The outlet tip of a filling nozzle comes off for washing. This part holds it on and is turned by hand with wet fingers.

Measured downwards from the nozzle body's lower end:
- the body carries an outside thread, M27 × 1.5, over the last 12 mm;
- the tip has a flange 25 mm in diameter and 3 mm thick, pressed against that end;
- below the flange the tip is 21 mm in diameter and passes through this part.

An O-ring inside the body seals the tip at 19 mm diameter. Paste at up to 0.75 MPa therefore pushes the tip off with about 215 N. Body and tip are stainless steel. Hot water and detergent, up to 80 °C, reach everything here.

Production: 300 a year.

The load is small: 215 N on a 3 mm lip shears it with 215 / (π × 25 × 3) = 0.9 MPa. Grip, washing and thread life decide the shape.

It is turned from 304 bar and passivated. The outside is 32 mm in diameter and 20 mm long, knurled for wet fingers, with 1 mm chamfers at both ends. A 21.5 mm hole passes the tip with 0.25 mm all round, and leaves a lip that catches the 25 mm flange.

The M27 × 1.5 thread starts above a 4 mm relief groove, so the tool runs out cleanly and the nut can draw the flange up before the thread ends. About 11 mm of thread engages. The groove is 27.4 mm in diameter and leaves a 2.3 mm wall. Stainless on stainless can gall, so the thread needs food-grade grease after washing.

The part in CadQuery (millimetres):

```python
"""Union nut. z = 0 is the lip's lower face, 6 mm below the nozzle body's end; z points up, toward the body."""

import cadquery as cq

UNION_THREAD, UNION_D, UNION_L, UNION_LIP = 27, 32, 20, 3
TIP_D = 21


def drill(z, d, depth):
    return cq.Workplane("XY", origin=(0, 0, z)).circle(d / 2).extrude(depth)


result = (
    cq.Workplane("XY")
    .circle(UNION_D / 2)
    .extrude(UNION_L)
    .edges("%CIRCLE")
    .chamfer(1)
    .cut(drill(0, TIP_D + 0.5, UNION_L))
    .cut(drill(UNION_LIP, UNION_THREAD, UNION_L))
    .cut(drill(UNION_LIP, UNION_THREAD + 0.4, 4))
)
```
